Three infrared boards in a floor robot look ahead and 45° to either side through its moving bumper, and this piece closes the opening in front of them. The bumper's wall is an upright half cylinder, radius 159 mm inside and 161 outside, about the robot's centre. Its opening is 260 mm wide, measured straight across, and runs from 54 to 66 mm above the floor, with 3 mm corners. Fixed parts behind reach radius 148, and the bumper moves back 4 mm. The piece must pass infrared, hide the boards and survive knocks against furniture at 0.25 m/s; 60,000 are needed a year.

Polycarbonate takes knocks and, dyed dark, still passes infrared while hiding what lies behind. One curved moulding covers all three views.

It is stepped. The front part fills the opening with 0.2 mm of play and stops 0.2 mm behind the bumper's face, so furniture meets the bumper first. Behind it a flange, 1.6 mm thick, laps the wall by 2.5 mm all round. That lap takes the glue, which alone holds the window against a knock from outside, so it runs round the whole rim.

The inner face lies at radius 157.4. With the bumper pushed back 4 mm it is at 153.4, still 5 mm clear of the fixed parts. The long edges lean 3°, so the piece leaves its mould easily. The gate can stand on the flange, out of sight.

The model, in build123d:

```python
"""Bumper window. Passes infrared light"""

from math import copysign, radians, tan
from build123d import *

WALL = 2.0  # shells
DRAFT = 0.6  # degrees
PLAY = 0.2  # between mouldings that fit or run
BUMPER_R = 161.0
BUMPER_IN = BUMPER_R - WALL
WINDOW_HALF, WINDOW_Z, WINDOW_LAP, WINDOW_T, WINDOW_DRAFT = 130.0, (54.0, 66.0), 2.5, 1.6, 3.0


def lean(height, angle=DRAFT):
    return height * tan(radians(angle))


def extrude_drafted(source, amount, angle=DRAFT, mode=Mode.ADD):
    """Extrudes a sketch, or the one that waits in a builder, with its sides leaning in by angle."""
    waiting = isinstance(source, BuildPart)
    face = (source.pending_faces if waiting else source.faces())[0]
    base = Plane(face.center(), z_dir=face.normal_at() * copysign(1, amount))
    plain = extrude(None if waiting else source, amount, mode=Mode.PRIVATE)
    solids = [s.draft([f for f in s.faces() if abs(f.normal_at().dot(base.z_dir)) < 0.01], base, angle) if angle else s for s in plain.solids()]
    if mode != Mode.PRIVATE:
        add(solids, mode=mode)
    return Part() + solids


UPRIGHT = Plane.XZ  # sketches as seen from behind: x to the right, y up; its normal is -y

with BuildPart() as window:
    for grow, inner, outer in ((WINDOW_LAP, BUMPER_IN - WINDOW_T, BUMPER_IN), (-PLAY, BUMPER_IN, BUMPER_R - PLAY)):
        low, high, bevel = WINDOW_Z[0] - grow, WINDOW_Z[1] + grow, lean(outer - inner, WINDOW_DRAFT)
        with BuildPart():
            with BuildSketch(Plane.XZ):
                Polygon((inner, low), (outer, low + bevel), (outer, high - bevel), (inner, high), align=None)
            revolve(axis=Axis.Z, revolution_arc=180)
            with BuildSketch(UPRIGHT.offset(-BUMPER_R / 2)) as ends:
                with Locations((0, sum(WINDOW_Z) / 2)):
                    RectangleRounded(2 * (WINDOW_HALF + grow), high - low + 2, 5.5 + grow)
            extrude_drafted(ends.sketch, -BUMPER_R / 2 - 1, mode=Mode.INTERSECT)

result = window.part
```
